- Blows air into the edge of an open book, so that the top leaves come apart before one is lifted.
- It stands on the upper end of an upright square tube, 30 mm with a 2 mm wall. Datum: the tube's end, on its axis.
- The book's edge faces it. The pages slope up from the spine at 35°; over the tube's axis the top one lies 84 mm above the datum.
- Air comes up the tube in a hose of 8 mm outside diameter, from a 6 kPa blower.
- On the side toward the book's spine it carries a rotary solenoid, 28.6 mm across, with lugs 38 mm apart one above the other, centred 27 mm up.
- Above that sits a leaf counter, 32 × 21 mm, centred 82.5 mm up and 6 mm from the tube's axis toward the book, with two screws 25.4 mm apart at 75 mm.
- The counter's lead joins the solenoid's behind the solenoid, and one lead of 3.5 mm goes down inside the tube.
- 60 a year, beside cameras, so no shine.

Air duct, lead channels and mounting faces all meet in one small head. Drilling them from solid would leave holes to plug, so I print it in PA12 powder and dye it black.

A plug of 25.7 mm fits the tube's 26 mm inside with room for glue. The hose is glued into an 8.2 mm bore that opens into a chamber 12 mm wide. From there the air leaves through an upright slot, 1.2 mm wide, from 50 to 86 mm above the tube. It therefore reaches 34 mm down from the top page, which at a slope of 35° is the top 28 mm of the stack (34 × cos 35°), and ends 2 mm above the page. I expect about 25 m/s, to be tested.

The body is 36 × 48 mm and 91 mm high. Its flat side takes the solenoid and the counter with tapping screws in 2.3 mm holes. A 5 mm channel beside the chamber takes the counter's lead down to the solenoid and their shared lead into the tube, with one mouth behind the solenoid and one at the counter's lower edge.

CAD program (CadQuery, mm):

```python
"""Rear separator."""

import cadquery as cq

SIDES = (1, -1)
CRANK = 30
CRANK_WALL = 2
NOZZLE = (1.2, 50, 86)
SEPARATOR = (36, 48, 91, 5, 11)  # width, depth, height, corner, chin
SEPARATOR_HOLES, COUNTER, COUNTER_AT, COUNTER_HOLES = (8, 46), (32, 21, 11), (6, 82.5), (25.4, -7.5)  # the leaf counter stands above the pages
SEPARATOR_UNIT_Y, LEAD_WAY = 0, (10, 6, 5)  # channel for the unit's lead: out, beside the screws, width


def slab(x0, x1, y0, y1, z0, z1):
    return cq.Workplane("XY", origin=(x0, y0, z0)).box(x1 - x0, y1 - y0, z1 - z0, centered=False)


w, depth, height, corner, chin = SEPARATOR
front, rear, plug = -25, depth - 25, CRANK / 2 - CRANK_WALL - 0.15
waist = [(-w / 2 + corner, front), (w / 2 - corner, front), (w / 2, front + corner), (w / 2, rear - 2), (w / 2 - 2, rear), (2 - w / 2, rear), (-w / 2, rear - 2), (-w / 2, front + corner)]

head = cq.Workplane("XY").polyline(waist).close().extrude(height)
head = head.cut(
    cq.Workplane("YZ")
    .polyline([(front, 0), (-CRANK / 2, 0), (front, chin)]).close()
    .polyline([(front, height), (front + corner, height), (front, height - 2)]).close()
    .extrude(w, both=True)
)
head = head.union(slab(-plug, plug, -plug, plug, -18, 0))
head = head.cut(cq.Workplane("XY", origin=(0, 0, -18)).circle(8.2 / 2).extrude(38))  # the air hose is glued in here
head = head.cut(slab(-6, 6, front + 5, rear - 4, 14, height - 5))  # plenum
head = head.cut(slab(-NOZZLE[0] / 2, NOZZLE[0] / 2, 0, rear, *NOZZLE[1:]))  # blows into the edges of the top leaves at about 25 m/s

(out, aside, lead), y, middle = LEAD_WAY, SEPARATOR_UNIT_Y, sum(SEPARATOR_HOLES) / 2
mouths = [middle, COUNTER_AT[1] - COUNTER[1] / 2 - 4]
for reach, low, high in ((out + 3, -18, mouths[-1] + 8), *((w / 2, z - 8, z + 8) for z in mouths)):
    head = head.cut(slab(out - lead / 2, reach, y + aside - lead / 2, y + aside + lead / 2, low, high))

screws = [(y, z) for z in SEPARATOR_HOLES]
screws += [(COUNTER_AT[0] + s * COUNTER_HOLES[0] / 2, COUNTER_AT[1] + COUNTER_HOLES[1]) for s in SIDES]
head = head.cut(cq.Workplane("YZ", origin=(w / 2, 0, 0)).pushPoints(screws).circle(2.3 / 2).extrude(-10))

result = head
```
